Cover for a satellite receiver on top of a quadcopter, outdoors in sun; 30 a year, no tooling. Datum: centre of the case on the frame plate, z up.

- Receiver: board 20 (x) x 22 mm, from z = 5.3 to 6.3, pushed up by foam. On it an antenna, 19.4 mm square and 2 mm high, needs open sky. Under it a shield, 18 mm square.
- Six 0.8 mm wires at 1 mm pitch leave toward +y, centred at x = 5.4, z = 4.6.
- Base: a floor 24.8 mm square, from z = 1.5 to 3.2. Up to x = 3.7 it widens to 28 mm and reaches down to the plate. Under its edge at x = 12.4 is a sloped recess, 0.9 mm deep and 16.8 mm long.
- One 2.2 x 6.5 mm thread-forming screw comes from below at x = -12.4, its head seated at z = 1.9.
- A bolt head, 5.7 mm across, stands at x = -18.3.

The antenna needs sky, so the top has a 20 mm square window, 0.3 mm larger than the antenna on each side. The board is 22 mm long, so the window's front and rear edges catch it by 1 mm at each end, and the foam holds it there.

One screw is enough because the other end hooks on: a 16 mm wedge under the wall slips into the base's recess. The screw's boss is 4.8 mm across with a 1.7 mm pilot. It bulges through the wall to x = -14.8, 0.65 mm short of the bolt head, and runs out above in a cone.

The skirt is 1.4 mm thick and leaves 0.2 mm round the base's floor. The rear wall is open over 7 mm for the six wires, with a round hood above them.

It is printed in ASA for the sun, window face down, so the walls rise without support. Layers of 0.1 mm form the small hook.

CAD program (OpenSCAD, mm):

```openscad
// GPS lid. It hooks under the support's free end, and one screw holds the other end down.

$fn = 96;
eps = 0.01;

LID_SCREW = [2.2, 6.5, 4.2, 1.8, 1.7, 2.5];
GPS_CASE = 28;
GPS_TOP = 11;
GPS_WINDOW = 20;
GPS_EDGE_R = 1;
GPS_SKIRT_Z = 1.5;
GPS_FLOOR_Z = 3.2;
GPS_WALL = 1.4;
GPS_PLAY = 0.2;
GPS_FOOT_END = 3.7;
GPS_HOOK = 0.9;
GPS_HOOK_TIP = 0.4;
GPS_HOOK_L = 16;
GPS_SCREW_X = -12.4;
GPS_BOSS_D = 4.8;
GPS_BOSS_TOP = 9;
GPS_HEAD_Z = 1.9;
GPS_BOARD = [20, 22, 1];
GPS_SHIELD = [18, 18, 1.4];
GPS_FOAM_FITTED = 0.7;
GPS_MODULE_Z = GPS_FLOOR_Z + GPS_FOAM_FITTED;
GPS_LEAD_X = 5.4;
GPS_LEAD_W = 7;
GPS_HOOD_D = 6.5;
GPS_HOOD_OUT = 2.6;

inside = GPS_CASE - 2 * GPS_WALL;
ledge = GPS_MODULE_Z + GPS_SHIELD[2] + GPS_BOARD[2];
bulge = GPS_BOSS_D / 2 - GPS_SCREW_X - GPS_CASE / 2;

// The wedge under the case's free end, with its upright side at x = edge.
module gps_hook(edge) {
    rotate([90, 0, 0])
        linear_extrude(GPS_HOOK_L, center = true)
            polygon([
                [edge - GPS_HOOK, GPS_SKIRT_Z],
                [edge + eps, GPS_SKIRT_Z],
                [edge + eps, GPS_SKIRT_Z + GPS_HOOK_TIP + GPS_HOOK],
                [edge, GPS_SKIRT_Z + GPS_HOOK_TIP + GPS_HOOK],
                [edge - GPS_HOOK, GPS_SKIRT_Z + GPS_HOOK_TIP]
            ]);
}

// Upright post from the skirt to the top, with a rounded top edge.
module post(r) {
    rotate_extrude()
        polygon(concat(
            [[0, GPS_SKIRT_Z], [r, GPS_SKIRT_Z]],
            [for (a = [0:3.75:90])
                [r - GPS_EDGE_R + GPS_EDGE_R * cos(a), GPS_TOP - GPS_EDGE_R + GPS_EDGE_R * sin(a)]],
            [[0, GPS_TOP]]
        ));
}

module case() {
    corner_r = 1.5 * GPS_EDGE_R;
    at = GPS_CASE / 2 - corner_r;
    hull()
        for (x = [-at, at], y = [-at, at])
            translate([x, y, 0]) post(corner_r);
}

// Box centred in x and y that stands on z = 0.
module block(x, y, z) {
    translate([-x / 2, -y / 2, 0]) cube([x, y, z]);
}

difference() {
    union() {
        case();
        // hood over the lead
        translate([GPS_LEAD_X, GPS_CASE / 2 + GPS_HOOD_OUT - GPS_HOOD_D / 2, 0])
            post(GPS_HOOD_D / 2);
        // the screw's boss runs out in the wall
        translate([GPS_SCREW_X, 0, 0])
            rotate_extrude()
                polygon([
                    [0, GPS_FLOOR_Z],
                    [GPS_BOSS_D / 2, GPS_FLOOR_Z],
                    [GPS_BOSS_D / 2, GPS_BOSS_TOP],
                    [GPS_BOSS_D / 2 - bulge - GPS_PLAY, GPS_BOSS_TOP + bulge + GPS_PLAY],
                    [0, GPS_BOSS_TOP + bulge + GPS_PLAY]
                ]);
    }
    block(GPS_WINDOW, GPS_WINDOW, GPS_TOP + eps);
    block(GPS_BOARD[0] + 2 * GPS_PLAY, GPS_BOARD[1] + 2 * GPS_PLAY, ledge);
    block(inside, inside, GPS_FLOOR_Z);
    // it sits on the support's foot
    translate([GPS_FOOT_END + GPS_PLAY - GPS_CASE / 2, 0, 0])
        block(GPS_CASE, 2 * GPS_CASE, GPS_FLOOR_Z);
    // way out for the lead
    translate([GPS_LEAD_X, GPS_CASE / 2, 0])
        block(GPS_LEAD_W, GPS_CASE - GPS_WINDOW, GPS_MODULE_Z + GPS_SHIELD[2]);
    translate([GPS_SCREW_X, 0, GPS_HEAD_Z])
        cylinder(d = LID_SCREW[4], h = LID_SCREW[1] + 1);
}
gps_hook(inside / 2);
```
